This bracket holds the fulcrum pin of a clutch release lever, 29.5 mm from the flat inner face of a steel cover, and is drawn against that face by an M12 bolt that comes through a 20 mm hole, reaches 10.9 mm past the face and clamps with about 42 kN. Measured from the pin's axis and the lever's mid-plane, the lever is 16 mm thick, its edges lie 11.7 mm either side of the axis with the arm's edge tapering in by 4°, and it must tilt at least 28° each way; the pin has a 10.03 mm land at one end and a 9.98 mm journal at the other, with retaining rings 25.6 mm apart. The pin pulls away from the cover with up to 10 kN in a dry, dusty clutch at up to 150 °C, and 9,000 brackets are needed a year.

The rings leave 25.6 mm, so I use 19.05 × 25.4 mm bright flat bar and mill only the slot, bores and ends.

The slot is 16.4 mm wide. The base bridges the cover's hole, so the bolt bends it and pulls the cheeks inward; the 0.4 mm of play keeps the lever free. That leaves 4.5 mm cheeks, each carrying 5,000 / (9.05 × 4.5) = 123 MPa beside its bore.

The bolt governs the material. The wall beside the M12 thread is only 3.5 mm, so the bar is 42CrMo4 bought hardened and tempered to 30 HRC, which also avoids distortion after machining.

The base is 12 mm thick under the flat of the slot, so the bolt ends 1.1 mm inside it. A flat floor would stop the lever at about 25°, so both ends are bevelled at 32° and the lever's edge lands on a face. Both cheeks are reamed to 10 mm in line, with a small countersink where the pin's land enters.

CAD program (CadQuery, mm):

```python
"""Clevis."""

import math
import cadquery as cq

HEAD_R = 11.5
HEAD_T = 16
ARM_TAPER = 4  # degrees a side
FLASH = 0.2
EDGE = 0.3  # broken edges
BORE_D = 10
CLEVIS_W, CLEVIS_T, CLEVIS_R = 19.05, 25.4, 0.6  # 3/4 x 1 inch bright flat bar, bought hardened and tempered to 30 HRC
CLEVIS_TOP, CLEVIS_BASE = 9.5, 29.5  # from the pin
SLOT_W = HEAD_T + 0.4  # the cheeks spring in by half of this play when the bolt draws the base onto the cover
SLOT_FLOOR = 17.5  # from the pin
SWING = 36  # from the working place until the arm meets a bevel of the slot's floor
BEVEL = SWING - ARM_TAPER
BOLT_D = 12


def tan(degrees):
    return math.tan(math.radians(degrees))


def slot_floor(x):
    """The y of a bevel of the slot's floor: the lever's edge lies on it at the end of its swing."""
    return -(HEAD_R + FLASH) / math.cos(math.radians(BEVEL)) - abs(x) * tan(BEVEL)


clevis = (
    cq.Workplane("XY", origin=(0, (CLEVIS_TOP - CLEVIS_BASE) / 2, 0))
    .box(CLEVIS_W, CLEVIS_TOP + CLEVIS_BASE, CLEVIS_T)
    .edges("|Y").fillet(CLEVIS_R)
    .faces("<Y").edges().chamfer(EDGE)
)

# slot, its floor bevelled at both ends
slot = (
    cq.Workplane("XY")
    .polyline([
        (0, slot_floor(0)),
        (CLEVIS_W, slot_floor(CLEVIS_W)),
        (CLEVIS_W, CLEVIS_TOP),
        (-CLEVIS_W, CLEVIS_TOP),
        (-CLEVIS_W, slot_floor(CLEVIS_W)),
    ])
    .close()
    .extrude(SLOT_W / 2, both=True)
    .union(cq.Workplane("XY").box(CLEVIS_W, 2 * SLOT_FLOOR, SLOT_W))
)

result = (
    clevis.cut(slot)
    .faces(">Z").workplane(origin=(0, 0, 0))
    .cskHole(BORE_D, BORE_D + 2 * EDGE, 90)
    .faces("<Y").workplane(origin=(0, 0, 0))
    .hole(BOLT_D, CLEVIS_BASE - SLOT_FLOOR)  # M12
)
```
